600 a year are needed of a removable cover for the electrics bay at the back of a clean-room cabinet.

Datum: centre of the bay's opening in the flat rear panel, which is 1.2 mm stainless sheet.

- The opening is 404 wide and 180 high, with R5 corners.
- A band of soft closed-cell foam, 21 wide, surrounds it and begins 1 mm outside its edge. It is 3 mm thick when free and must be held at about 2, pushing back with some 25 kPa. Between fixings the squeeze may not fall below a quarter.
- Each fixing is an M4 screw into a clinch nut in the panel. A stainless spacer round it, 8 across and 2 long, sits in the foam, takes the screw's force and sets the gap.
- Another cover begins 117 mm above the datum. A keypad begins 117.5 mm below it.
- The bay holds mains gear, so the cover may come off only with a tool.
- The outside is wiped with 70% isopropyl alcohol.

The foam sets both the outline and the screws. Its band ends at 448 x 224, so a plate of 450 x 226 covers it with 1 mm to spare and stays 4 mm clear of the cover above. It is flat 304 sheet, 1.5 thick, laser cut, with R8 corners that don't catch a cloth.

The foam pushes with 25 kPa on about 25,900 mm², or 650 N. Twelve M4 screws share that at 54 N each. What matters is the bow between them. They stand 106.5 apart along the top and bottom and 101 up the sides. A 23 mm edge strip that runs on past both its screws bows about 0.14 mm between them, which leaves 0.86 of the 1 mm squeeze. The bays next to the corners bow more and are to be tested.

The holes are 5 mm, so the screws still find their threads in a welded cabinet. Folded edges would add stiffness that this spacing should make unnecessary.

The part in CadQuery (millimetres):

```python
"""Service cover, about the middle of its inner face, which lies 2 mm outside the panel and its datum; y points up and z outward."""

import cadquery as cq

PLATE_T = 1.5  # sheet thickness
COVER_R = 8
COVER = (450, 226)
COVER_SCREWS = (426, 202)
COVER_ROW = 5
COVER_HOLE = 5  # M4 with room for a welded body


def border(w, h, across, up):
    """Evenly spaced points round a rectangle, so many to a side with the corners."""
    return [(w * (i / (across - 1) - 0.5), h * (j / (up - 1) - 0.5)) for j in range(up) for i in range(across) if i in (0, across - 1) or j in (0, up - 1)]


COVER_HOLES = border(*COVER_SCREWS, COVER_ROW, 3)

result = (
    cq.Workplane("XY")
    .rect(*COVER)
    .extrude(PLATE_T)
    .edges("|Z")
    .fillet(COVER_R)
    .faces(">Z")
    .workplane(origin=(0, 0, PLATE_T))
    .pushPoints(COVER_HOLES)
    .hole(COVER_HOLE)
)
```
